To empty a sampling vessel, crews push a hose of 5 mm bore onto a tube in its lid and draw the water off. Design that tube.

Take the lid's top face as zero. The lid is 3 mm thick there and has an upright hole of 5.1 mm. The lower end goes into a strainer with an upright socket, 5.2 mm wide, from 47 to 55 mm below zero; its axis is 13.5 mm to one side of the lid's hole. Directly above the strainer an 11 mm long rubber sleeve needs a straight piece of tube. Between uses, a cap with a 5 mm deep bore closes the upper end.

The tube is bonded at the lid and is pushed and pulled by hand. It touches the sample, which may be sea water, and must not taint it. 100 a year.

Both ends must be upright but lie 13.5 mm apart, so the tube needs two equal and opposite bends. I use 316 stainless, which stands sea water, rinses clean and doesn't give when a hose is pushed on. It is 5 mm outside to suit both holes and the hose, with a 0.5 mm wall.

The bends are 35° at 12 mm radius, with 16 mm of straight tube between them. Sideways that gives 2 x 12 x (1 - cos 35°) + 16 x sin 35° = 13.5 mm.

The lower leg is 20 mm: 8 in the socket, 11 under the sleeve and 1 to spare before the bend. The upper leg is 13 mm, so it is straight all through the lid and stands 4.9 mm above it, just filling the cap. The hose has no more than that to grip, so its hold is to be tested.

One radius and one angle mean a single bending tool; the piece is then passivated.

The model, in FreeCAD:

```python
"""Dip tube. The origin is the middle of its lower end, 55 mm below the lid's top face, and z points up."""

import math

import FreeCAD as App
import Part
from FreeCAD import Vector

DIP_D = 5
DIP_LEGS = (20, 16, 13)
DIP_R = 12
DIP_ANGLE = 35


def heading(angle):
    """Unit vector in the XZ plane, angle degrees from +z towards -x."""
    a = math.radians(angle)
    return Vector(-math.sin(a), 0, math.cos(a))


def bend_point(start, angle, turn):
    """Point on a bend of radius DIP_R, turn degrees after its start."""
    chord = 2 * DIP_R * math.sin(math.radians(abs(turn)) / 2)
    return start + heading(angle + turn / 2) * chord


end = Vector(0, 0, DIP_LEGS[0])
edges = [Part.makeLine(Vector(0, 0, 0), end)]
angle = 0
for turn, length in ((-DIP_ANGLE, DIP_LEGS[1]), (DIP_ANGLE, DIP_LEGS[2])):
    middle = bend_point(end, angle, turn / 2)
    bend_end = bend_point(end, angle, turn)
    edges.append(Part.Arc(end, middle, bend_end).toShape())
    angle += turn
    end = bend_end + heading(angle) * length
    edges.append(Part.makeLine(bend_end, end))
path = Part.Wire(edges)

outer = path.makePipeShell([Part.Wire(Part.makeCircle(DIP_D / 2))], True, False)
bore = path.makePipeShell([Part.Wire(Part.makeCircle(DIP_D / 2 - 0.5))], True, False)

result = outer.cut(bore)
Part.show(result)
```
